Hot, dry chips must stay out of the loader of our hobbing machine. Design the front half of the upright screen between cutting room and loader, 60 a year. Distances run forward from the machine's centre plane, heights from the floor.

In the screen's plane it meets:
- bed top at 595; table housing, out to 243, up to 719 high;
- column foot, out to 150, from 865 up to 1,040;
- loader, sweeping out to 310 between 1,175 and 1,330;
- tailstock column with its cap, out to 140, from 1,345 to 2,070;
- front sill, from 628 forward, 880 to 940 high, and below it the front panel at 688;
- top rail, from 628 forward, at 2,468, and behind it the roof at 2,508;
- a post from 628 to 688, with M5 threads at 645, heights 1,020, 1,487, 1,953 and 2,420.

It carries a lamp (M5 at 480, heights 1,790 and 2,210; plug at 2,160) and an air nozzle (M5 at 320, heights 1,116 and 1,160; hose at 1,138), together 1.1 kg. A sensor lead passes at 400, height 700. Lines are tied at 320, height 2,100, and at 200, height 1,950. The loader motor's two cables cross at 100, height 2,330. An air tube crosses at 656, under the sill.

The screen has to follow a jagged row of neighbours closely, so it is one flat sheet cut by laser, where a complex outline costs little more than a straight one. I use 2 mm stainless steel, left bare, because hot chips would scour paint off.

The inner edge keeps 3 mm from column foot and tailstock column and 12 mm from the table housing's flange. From 2,073 mm up, 3 mm over the tailstock column's cap, the sheet runs in to 1 mm from the centre plane, because an edge straight up from the column would leave 143 mm open there. Behind the top rail it reaches up to 2,505 mm: if it ended under the rail, 42 mm would stay open under the roof. Round the loader it opens to 315 mm, 5 mm outside the sweep. From 1,171 mm, 4 mm under the passing work, down to 1,035 mm the opening narrows to 290 mm. In front the sheet laps the post by 32 mm, and below 990 mm it steps back to pass 3 mm behind the sill. Below 877 mm it runs forward again to 685 mm, because an edge straight down would leave 63 mm open to the front panel. It ends at 597 mm, 2 mm over the bed.

Lamp and nozzle are light, so their M5 threads are cut in the sheet itself and hold by 2.5 turns. Their lines pass through 20 mm holes, the sensor lead and the air tube through 25 mm holes for grommets, the tube's at a height of 830 mm. The loader motor's cables pass through a 50 mm hole with a slit rubber grommet that closes round them, because an edging strip would leave most of the hole open to chips. Pairs of 7 mm holes take the cable ties.

This sheet alone does not keep the chips out. The loader's opening, from 1,035 to 1,345 mm, lies level with the hob and stays open during the cut: I ask the loader's designer for a shutter that covers it out to 315 mm, opens only for the loader and clears the nozzle at 320 mm. For work over 115 mm across, which is loaded by hand, the loader parks with an arm in this opening, so the shutter needs a pocket for that arm. The gap over the table housing, up to 865 mm under the column foot and up to 740 mm beside it, out to 255 mm, needs a separate plate cut to the housing's slope, because the foot bars the way for a tongue on this sheet. I ask the table's designer for this plate, which should lap the sheet by 20 mm. I also ask the designer of the screen's rear half to run it in to the centre plane from 2,073 mm up, where it meets this one, and to take it up to 2,505 mm and down to 597 mm like this one. Until all three are fitted, chips can still reach the loader.

The model, in build123d:

```python
"""Front partition.

Z runs up from the floor. Y runs to the rear from the centre plane, so distances forward are negative.
The sheet lies at x = 245 to 247, measured from the table's axis toward the loader.
"""

from functools import cache
from build123d import *

LEFT, RIGHT, FRONT, REAR, DOWN, UP = (-1, 0, 0), (1, 0, 0), (0, -1, 0), (0, 1, 0), (0, 0, -1), (0, 0, 1)
BOTH = (-1, 1)
CUT = Mode.SUBTRACT
ON_BASE = (Align.CENTER, Align.CENTER, Align.MIN)
X0, X1, Y0, Y1, ROOF = -1530, 760, -690, 980, 2510  # outside of the enclosure
SHEET = 2  # guards and cabinet; the inside bend radius is one thickness
BED_TOP = 600
PAD = 5  # machined pads stand proud of the bed
LIFT_STROKE = 50


def at(point, way=UP, x=None):
    """A place whose z runs along way."""
    return Plane(point, x or (REAR if way[0] in BOTH else RIGHT), way).location


def span(half, middle=0):
    return middle - half, middle + half


def inset(pair, by):
    return pair[0] + by, pair[1] - by


def row(first, last, count):
    return [first + (last - first) * k / (count - 1) for k in range(count)]


def rod(starts, way, d, length, mode=Mode.ADD):
    """A cylinder from one point, or from each of a list of points."""
    with Locations(*[at(p, way) for p in (starts if isinstance(starts, list) else [starts])]):
        Cylinder(d / 2, length, align=ON_BASE, mode=mode)


def bore(starts, way, d, depth):
    rod(starts, way, d, depth, CUT)


def bores(holes):
    """Several holes at once, each (place, diameter, length) along the z of its place."""
    add([Solid.make_cylinder(d / 2, length, Plane(place)) for place, d, length in holes], mode=CUT)


def turned(profile, place=Location(), mode=Mode.ADD):
    """An outline of (radius, z), revolved about the z of place."""
    with BuildSketch(Plane(place * Plane.XZ.location), mode=Mode.PRIVATE) as half:
        Polygon(*profile, align=None)
    revolve(half.sketch, Axis(place), mode=mode)


def prism(axis, extent, outline, mode=Mode.ADD):
    """An outline in the other two coordinates, extruded along "x", "y" or "z"."""
    plane, way = {"x": (Plane.YZ.offset(extent[0]), RIGHT), "y": (Plane.XZ.offset(-extent[0]), REAR), "z": (Plane.XY.offset(extent[0]), UP)}[axis]
    with BuildSketch(plane, mode=Mode.PRIVATE) as section:
        if isinstance(outline, list):
            Polygon(*outline, align=None)
        else:
            add(outline)
    extrude(section.sketch, extent[1] - extent[0], dir=way, mode=mode)


PITCH = {4: 0.7, 5: 0.8, 6: 1, 8: 1.25, 10: 1.5, 12: 1.75, 16: 2}
CLEARANCE = {4: 4.5, 5: 5.5, 6: 6.6, 8: 9, 10: 11, 12: 13.5, 16: 17.5}
COUNTERBORE = {4: 8, 5: 10, 6: 11, 8: 15, 10: 18, 12: 20, 16: 26}
CAP_HEAD = {4: (7, 3), 5: (8.5, 4), 6: (10, 5), 8: (13, 6), 10: (16, 8), 12: (18, 10), 16: (24, 14)}  # ISO 4762: diameter, key
BUTTON_HEAD = {4: (7.6, 2.5), 5: (9.5, 3), 6: (10.5, 4), 8: (14, 5)}  # ISO 7380


@cache
def make_screw(d, length, button):
    head, key = (BUTTON_HEAD if button else CAP_HEAD)[d]
    high = 0.55 * d if button else d
    crown = [(head / 2, 0.08 * d), (0.43 * head, 0.3 * d), (0.22 * head, high)] if button else [(head / 2, 0.9 * d), (head / 2 - 0.1 * d, d)]
    with BuildPart() as screw:
        turned([(0, -length), (0.4 * d, -length), (d / 2, 0.1 * d - length), (d / 2, 0), (head / 2, 0), *crown, (0, high)])
        with BuildSketch(Plane.XY.offset(high)):
            RegularPolygon(key / 2, 6, major_radius=False)
        extrude(amount=-0.55 * high, mode=CUT)
    return screw.part


class Screws:
    def __init__(self, d, length, grip, seats, sink=0, button=False, frame=Location()):
        self.d, self.length = d, length
        self.grip = grip  # from under the head to the tapped piece
        self.seats = seats  # under the heads, z pointing out
        self.sink = sink  # depth of the counterbore
        self.button, self.frame = button, frame

    def name(self):
        return f"{'ISO7380' if self.button else 'ISO4762'} M{self.d}x{self.length}"

    def piece(self):
        return f"{'Button' if self.button else 'Cap'} screw M{self.d}x{self.length}"

    def tapped(self):
        """The depth of its holes in the tapped piece."""
        return self.length - self.grip + 3 * PITCH[self.d]

    def placed(self, place):
        return Screws(self.d, self.length, self.grip, [place * seat for seat in self.seats], self.sink, self.button, self.frame)

    def copies(self):
        return [self.frame * seat * make_screw(self.d, self.length, self.button) for seat in self.seats]


def seats(way, xs, ys, zs):
    """Screw seats at every combination of the coordinates, each one number or several."""
    xs, ys, zs = (v if isinstance(v, (list, tuple)) else [v] for v in (xs, ys, zs))
    return [at((x, y, z), way) for x in xs for y in ys for z in zs]


def sheet_screws(places, grip=SHEET, d=5):
    """Button heads into tapped tube or sheet."""
    return Screws(d, next(n for n in (10, 16, 20, 30) if n >= grip + 1.2 * d), grip, places, button=True)


def clear(*patterns):
    bores([(seat * Pos(0, 0, -p.grip), CLEARANCE[p.d], p.grip) for p in patterns for seat in p.seats] + [(seat, COUNTERBORE[p.d], p.sink) for p in patterns if p.sink for seat in p.seats])


def tap(*patterns):
    bores([(seat * Pos(0, 0, -p.grip - p.tapped()), p.d, p.tapped()) for p in patterns for seat in p.seats])


WORK_Z = (1125, 1170)
LOADER_X = 250
FOOT_TOP = 1040
TAIL_HALF = 140
TAIL_Z = (1345, 2040)
TAIL_CAP = 30  # thickness of the tailstock column's cap
LOADER_SWING, LIFTED_WORK = LOADER_X + 60, WORK_Z[0] + LIFT_STROKE  # radius that the largest blank stays within; its underside on the way round


def on_wall(point, out):
    return at(point, out, tuple(Vector(UP).cross(Vector(out))))


class Fitting:
    def __init__(self, places, holes, grip=3):
        self.places, self.grip = places, grip
        self.holes = holes  # (x, y) of its screws

    def screws(self):
        return sheet_screws([p * Pos(x, y, self.grip) for p in self.places for x, y in self.holes], self.grip)

    def own(self):
        return Fitting([Location()], self.holes, self.grip).screws()

    def copies(self, piece):
        return [p * piece for p in self.places]


GROMMET_HOLE = 25


def grommet_holes(piece):
    bores([(place * Pos(0, 0, -SHEET), GROMMET_HOLE, SHEET) for owner, place in GROMMETS.values() if owner == piece])


FRAME_X, FRAME_Y, FRAME_Z = inset((X0, X1), SHEET), inset((Y0, Y1), SHEET), (410, ROOF - SHEET)
TUBE = 60
TUBE_NARROW = 40
LEFT_POSTS, RIGHT_POSTS = (FRAME_X[0], FRAME_X[0] + TUBE_NARROW), (FRAME_X[1] - TUBE_NARROW, FRAME_X[1])
FRONT_POSTS = (FRAME_Y[0], FRAME_Y[0] + TUBE)
TOP_RAILS = (FRAME_Z[1] - TUBE_NARROW, FRAME_Z[1])
FRONT_SILL = (880, 940)
PARTITION_Z = (BED_TOP - PAD + 2, ROOF - SHEET - 3)
MIDDLE_POST = (165, 245)
BAY_POSTS = ((-885, -785), (75, 175))
BAY_BACK = 730
BAYS = {"air": (BAY_POSTS[1][1], RIGHT_POSTS[0]), "oil": (LEFT_POSTS[1], BAY_POSTS[0][0])}
PARTITION_X = MIDDLE_POST[1]
PARTITION_SCREWS = sheet_screws(seats(RIGHT, PARTITION_X + SHEET, -645, row(1020, 2420, 4)))
BAY_FACE = BAY_BACK + SHEET
in_bay = lambda x, z: on_wall((x, BAY_FACE, z), REAR)
PARTITION_TIES = {"nozzle rear": (400, 2100), "nozzle front": (-320, 2100), "loader": (-200, 1950)}
WORK_LIGHT, LIGHT_SOCKET = Fitting([on_wall((PARTITION_X, -480, 2000), LEFT)], [(0, -210), (0, 210)]), at((0, 160, 0), DOWN)


def rear_ports(fitting, ports):
    """The holes of a wall for the hose connections behind a unit."""
    bores([(place * port * Pos(0, 0, -1), 20, 2 * SHEET) for place in fitting.places for port in ports if port.position.Z == 0])


WIREWAY_X, WIREWAY_Z = (X0 - 245, X0), (2275, ROOF - 45)
WIREWAY_LANES = row(*inset(WIREWAY_X, 45), 5)
NOZZLE_STUD, NOZZLE_PORTS = Fitting([on_wall((PARTITION_X, -320, 1138), LEFT)], [(0, -22), (0, 22)]), [at((0, 0, 0), DOWN)]


def partition_edge(side):
    """Round the table, the column's foot, the loader's swing and the column, and over its cap to the centre plane."""
    over_cap = TAIL_Z[1] + TAIL_CAP + 3
    swing = [(290, LIFTED_WORK - 4), *((LOADER_SWING + 5, z) for z in (LIFTED_WORK - 4, 1330))]
    return [(side * y, z) for y, z in ((255, PARTITION_Z[0]), (255, 740), (153, 740), (153, FOOT_TOP - 5), (290, FOOT_TOP - 5), *swing, (TAIL_HALF + 3, TAIL_Z[0] + 2), (TAIL_HALF + 3, over_cap), (1, over_cap), (1, PARTITION_Z[1]))]


def partition_tie_holes():
    bore([(PARTITION_X, y + side, z) for y, z in PARTITION_TIES.values() for side in span(8)], RIGHT, 7, SHEET)


CAB_Z = (200, 2000)
GROMMETS = {
    "front lock": ("Lower panel", on_wall((440, Y0, 592), FRONT)), "bolt switch": ("Roof", at((275, -560, ROOF))), "resistor": ("Power roof", at((-2680, -1095, CAB_Z[1]))),
    "pumps": ("Wireway", at((WIREWAY_LANES[3], 510, WIREWAY_Z[0]), DOWN)), "valve": ("Wireway", at((WIREWAY_LANES[4], 490, WIREWAY_Z[0]), DOWN)),
    "oil bay in": ("Oil bay", in_bay(-1380, 2400)), "oil bay out": ("Oil bay", at((BAYS["oil"][1] - SHEET, 780, 2420), LEFT)), "air bay": ("Air bay", at((BAYS["air"][0] + SHEET, 780, 2420), RIGHT)),
    "switches": ("Oil bay", in_bay(-1040, 2040)), "jaw switch": ("Front partition", on_wall((PARTITION_X, -400, 700), LEFT)),
    "air tube": ("Front partition", on_wall((PARTITION_X, -656, 830), LEFT)),
}

front, inner, under_sill = FRONT_POSTS[0] + 3, FRONT_POSTS[1] + 3, FRONT_SILL[0] - 3
with BuildPart() as partition:
    prism("x", (PARTITION_X, PARTITION_X + SHEET), [*partition_edge(-1), (inner, PARTITION_Z[1]), (inner, TOP_RAILS[0] - 2), (-660, TOP_RAILS[0] - 2), (-660, 990),
                                                    (inner, 990), (inner, under_sill), (front, under_sill), (front, PARTITION_Z[0])])
    bore((PARTITION_X, -100, 2330), RIGHT, 50, SHEET)  # for the loader motor's cables; gets a slit rubber grommet
    rear_ports(NOZZLE_STUD, NOZZLE_PORTS)
    partition_tie_holes()
    grommet_holes("Front partition")
    rear_ports(WORK_LIGHT, [LIGHT_SOCKET])
    tap(WORK_LIGHT.screws())
    clear(PARTITION_SCREWS)
    tap(NOZZLE_STUD.screws())

result = partition.part
```
